On a six-rotor drone, each motor sits on a plate above a square arm, and two of these posts join plate and arm.

- Arm: 19 mm square outside, 1.5 mm walls. At each post it has a 6.2 mm hole in the top wall and a 3.4 mm hole in the bottom wall, in line.
- Plate: 3 mm thick with 3.4 mm holes. The heads of the motor's own screws hang 3 mm below it, over the arm.
- An M3 bolt passes through plate, post and arm and clamps with about 1.5 kN. It mustn't crush the tube.
- Design load from the motor: 38 N upward, shared by two posts.
- Three 2.6 mm motor leads pass the post inside the tube.
- 600 a year.

One turned piece does two jobs here, as spacer above the arm and crush sleeve inside it. That saves a loose part at each of 600 places a year.

The shank is 6 mm across and 17.5 mm long, which is the tube's 19 less its lower wall. It stands on that wall, so the bolt's force goes down the post and not into the tube's sides. With a 3.2 mm bore the shank has 20 mm² of metal, and 1.5 kN gives 74 MPa, easy for 6061-T6. Beside it 5 mm of the tube stays free for the leads.

The collar is 8 mm across, so it covers the 6.2 mm hole and rests on the arm's top. It is 6 mm high, which keeps the motor's screw heads 3 mm off the arm. Both ends have a 0.3 mm chamfer, so the shank drops in easily.

The model, in CadQuery:

```python
"""Motor post. Spacer and crush sleeve in one, on a bolt through plate and arm; z = 0 is the arm's top."""

import cadquery as cq

TUBE, TUBE_WALL = 19, 1.5
SLEEVE_L = TUBE - TUBE_WALL
SLIM_SLEEVE_BORE = 3.2
MOTOR_POST_H, MOTOR_POST_D = 6, 8
MOTOR_POST_SHANK = 6

post = (
    cq.Workplane("XY")
    .circle(MOTOR_POST_D / 2)
    .extrude(MOTOR_POST_H)
    .faces("<Z")
    .workplane()
    .circle(MOTOR_POST_SHANK / 2)
    .extrude(SLEEVE_L)
    .faces("<Z or >Z")
    .edges()
    .chamfer(0.3)
    .faces(">Z")
    .workplane()
    .hole(SLIM_SLEEVE_BORE)
)

result = post
```
